A spring balancer on a palletizing robot hangs by an eye at its top, and this lid passes the pull, 5 to 22 kN in every cycle, from the eye to the can. The eye has a neck of 45 mm, bevelled 3 mm at its foot for a weld, and a spigot of 36.6 mm, 20 long, and its ring is 100 mm across; the can is a steel tube, 219 mm outside and 207 inside. With the robot's arm upright, the piston's flat face, usable between 45 and 97 mm from the axis, stands 26 mm below the lid's outer face. Two M12 screws, worked from outside past the eye, must then hold the piston against 5.1 kN. The balancer is never opened again, and 200 are needed a year.

Both joints carry the whole pull and never need to open, so I weld them. That asks for a weldable steel, and S355 is turned from a sawn slug.

The lid is 20 thick, which leaves 6 mm to the piston. A 37.2 mm hole through its middle centres the eye's spigot over its full length. The weld round the eye's neck is the shorter of the two, and its 3 mm bevel alone would see 22,000 / (π × 45 × 3) = 52 MPa in every cycle. So the bevel is filled and a 9 mm fillet laid on top, all round. The throat is then (3 + 9) / √2 = 8.5 mm: 22,000 / (π × 45 × 8.5) = 18 MPa.

Its rim is 10 thick and as wide as the can. Below it a spigot of 206.4 drops into the tube and centres it. A 3 mm bevel at the rim's lower edge takes the weld: 22,000 / (π × 219 × 3) = 11 MPa.

The two M12 threads stand opposite each other, 78 from the axis. There a key passes the eye's ring, which ends at 50, and the screws still press on the piston's flat face. Each carries 2.55 kN on 20 mm of thread.

CAD program (OpenSCAD, mm):

```openscad
// Balancer lid. z = 0 is its outer face, and z runs down into the can.

$fn = 360;
eps = 1;

CAN_D = 219;
CAN_WALL = 6;
CAN_LID_T = 20;
CAN_RIM = 10;
SOCKET_R = 18.6;
CAN_BORE = CAN_D - 2 * CAN_WALL;
JACK_SCREWS_R = 78;
JACK_SCREW_D = 12;
CAN_R = CAN_D / 2;
CAN_SPIGOT = CAN_BORE / 2 - 0.3;
WELD_BEVEL = 3;
CAN_LID = [
    [SOCKET_R, 0],
    [CAN_R - 3, 0],
    [CAN_R, 3],
    [CAN_R, CAN_RIM - WELD_BEVEL],
    [CAN_R - WELD_BEVEL, CAN_RIM],
    [CAN_SPIGOT, CAN_RIM],
    [CAN_SPIGOT, CAN_LID_T - 1],
    [CAN_SPIGOT - 1, CAN_LID_T],
    [SOCKET_R, CAN_LID_T]
];

// Tapped through holes; threads are plain, at their major diameter.
module jack_screw_holes() {
    for (angle = [0, 180])
        rotate([0, 0, angle])
            translate([JACK_SCREWS_R, 0, -eps])
                cylinder(d = JACK_SCREW_D, h = CAN_LID_T + 2 * eps);
}

difference() {
    rotate_extrude()
        polygon(CAN_LID);
    jack_screw_holes();
}
```
